A dial indicator's plunger needs its lower guide. The plunger is a ground, hardened rod of 3.98 mm, which slides 6.15 mm and has a second guide at the far side of the case. Play should be 0.02 mm, since sideways shake shows on the dial.

Measure from the outside of the case wall, outward positive. The wall is aluminium, 6 mm thick, with a reamed 7 mm hole. A contact point, 3.9 mm across, is screwed to the rod; at the top of the stroke its shoulder comes in to +2.35 mm. The anvil that lifts it then stands at +5.35 mm. Inside, rack teeth on the rod come as near as -7.9 mm. Side load stays below 0.5 N. The guide runs dry, in dusty and oily air, and 2,000 are needed a year.

Length steadies the rod, so the guide uses the whole wall and adds a nose outside. It runs from -6 mm, flush with the inside and 1.9 mm short of the rack, to +3 mm. That makes 9 mm of bearing and leaves 2.35 mm to the anvil.

The bore is 4 mm right through. It gives the rod its 0.02 mm of play and also lets the 3.9 mm contact point enter at the top of the stroke.

The seat is 7.03 mm, a press fit of 0.03 mm in the case. Pressing closes the bore by some 0.005 to 0.01 mm, up to half the play, so I bore it 0.1 mm small and ream it to 4 mm once the piece is in the case. The 8 mm nose forms a shoulder that stops the piece at the right depth as it is pressed in from outside. Chamfers of 0.4 mm lead in the seat and soften the nose.

I turn it from stainless 303, which will not rust on the rod, and grind the outside diameters that have to fit.

CAD program (CadQuery, mm):

```python
"""Lower stem."""

import cadquery as cq

STEM_TIGHT = 0.03
CASE_D = 52
STEM_D = 8
STEM_END = 29
PLUNGER_D = 4
CASE_BORE = 40
STEM_SEAT = 7

start, end = (CASE_BORE - CASE_D) / 2, STEM_END - CASE_D / 2

result = (
    cq.Workplane("XY")
    .circle(STEM_D / 2)
    .extrude(end)
    .faces("<Z")
    .workplane()
    .circle((STEM_SEAT + STEM_TIGHT) / 2)
    .extrude(-start)
    .faces("<Z or >Z")
    .edges()
    .chamfer(0.4)
    .faces(">Z")
    .workplane()
    .hole(PLUNGER_D)
)
```
